A traction motor stands on a wheel gearbox, and both turn with the steering; this part joins them. Below, the gearbox offers a 40 mm pilot 6 mm high, four M6 threads on a 66 mm circle, and a 10 mm dowel on the same circle that stands 10 mm proud. Above, the motor has a 95 mm pilot 3 mm high and four 8 mm screws on a 130 mm circle; the two faces are 15 mm apart. The part must also trip fixed proximity switches, which begin 79 mm from the axis and end 2 mm below the gearbox's face, and meet 16 mm stop posts on a 90 mm radius. Seen from above, what trips the switches must point along one of the M6 threads; the dowel and one of the motor's screws lie 45 degrees anticlockwise from it. The steering can drive against a stop with 210 N m. One per truck, 150 a year.

Concentricity comes first, because the motor's shaft plugs straight into the gearbox. I mill the part from S355 plate and cut both pilots in one set-up.

The body is a 148 mm disc, 15 mm thick, which leaves 5 mm outside the motor's threads and clears the switches by 5 mm. A flag 24 mm wide reaches out to 98 mm, over the switches and into the stops.

At a stop, 210 N m puts 6.4 kN on the dowel at 33 mm radius, about 75 MPa on its side. The dowel's hole is a radial slot, 12 by 10.1 mm: it holds the flag's angle, while the pilot alone centres the part. The flag's root sees about 26 MPa. Its two inner corners with the disc have a 5 mm radius, because no end mill can cut them sharp. That radius ends 78 mm from the axis, short of the switches and the stops.

The M6 heads sink into 11 mm counterbores with 5 mm of metal under them, so they stay below the motor's pilot.

The part in OpenSCAD (millimetres):

```openscad
// Motor adapter, about the steering axis. z is the height above the floor: the gearbox's face is at 333. The flag points to +y.

$fn = 192;

DOWEL_D = 10;
NECK_TOP = 333;
ADAPTER_D = 148;
ADAPTER_T = 15;
ADAPTER_BORE = 40;
ADAPTER_PCD = 66;
FLAG_R = 98;
FLAG_W = 24;
FLAG_CORNER_R = 3;
FLAG_ROOT_R = 5;  // ends short of the switches and the stops
// the adapter's dowel stands in a radial slot, so that the pilot alone centres it
DOWEL_ANGLE = 135;
DOWEL_SLOT = 12;
DOWEL_PLAY = 0.1;
MOTOR_PILOT = [95, 3.5];
MOTOR_PCD = 130;
MOTOR_Z = NECK_TOP + ADAPTER_T;
LEAD_IN = 0.5;  // chamfer at the mouth of a fit

ADAPTER_SCREW_CLEAR = 6.6;
ADAPTER_SCREW_HEAD = 11;
ADAPTER_SCREW_SEAT = NECK_TOP + 5;
MOTOR_SCREW_D = 8;

EPS = 0.01;


module outline() {
    // the flag's inner corners, for an end mill
    offset(r = -FLAG_ROOT_R) offset(delta = FLAG_ROOT_R)
        union() {
            circle(d = ADAPTER_D);
            // passes the switches and meets the end stops
            offset(r = FLAG_CORNER_R) offset(delta = -FLAG_CORNER_R)
                translate([-FLAG_W / 2, 0])
                    square([FLAG_W, FLAG_R]);
        }
}

// A hole that rises from z = 0, open at its mouth.
module drill(d, depth) {
    translate([0, 0, -EPS])
        cylinder(d = d, h = depth + EPS);
}

module lead_in(d) {
    translate([0, 0, -EPS])
        cylinder(r1 = d / 2 + LEAD_IN + EPS, r2 = d / 2, h = LEAD_IN + EPS);
}

module circle_of(count, pcd, first = 0) {
    for (k = [0 : count - 1])
        rotate([0, 0, first + k * 360 / count])
            translate([pcd / 2, 0, 0])
                children();
}

// Stretches a round cutter into the dowel's radial slot.
module dowel_slot() {
    travel = DOWEL_SLOT - DOWEL_D - DOWEL_PLAY;
    rotate([0, 0, DOWEL_ANGLE])
        hull()
            for (x = [-travel / 2, travel / 2])
                translate([ADAPTER_PCD / 2 + x, 0, 0])
                    children();
}


difference() {
    translate([0, 0, NECK_TOP])
        linear_extrude(ADAPTER_T)
            outline();

    translate([0, 0, NECK_TOP]) {
        // H7, on the gearbox's pilot
        drill(ADAPTER_BORE, ADAPTER_T + EPS);
        lead_in(ADAPTER_BORE);

        // the dowel clocks the flag and takes the end stops' blow
        dowel_slot() drill(DOWEL_D + DOWEL_PLAY, ADAPTER_T + EPS);
        dowel_slot() lead_in(DOWEL_D + DOWEL_PLAY);
    }

    // the motor's pilot
    translate([0, 0, MOTOR_Z])
        mirror([0, 0, 1]) {
            drill(MOTOR_PILOT[0], MOTOR_PILOT[1]);
            lead_in(MOTOR_PILOT[0]);
        }

    // adapter screws, their heads sunk from above
    circle_of(4, ADAPTER_PCD) {
        translate([0, 0, NECK_TOP])
            drill(ADAPTER_SCREW_CLEAR, ADAPTER_T);
        translate([0, 0, ADAPTER_SCREW_SEAT])
            cylinder(d = ADAPTER_SCREW_HEAD, h = ADAPTER_T);
    }

    // threads for the motor screws
    circle_of(4, MOTOR_PCD, 45)
        translate([0, 0, NECK_TOP])
            drill(MOTOR_SCREW_D, ADAPTER_T + EPS);
}
```
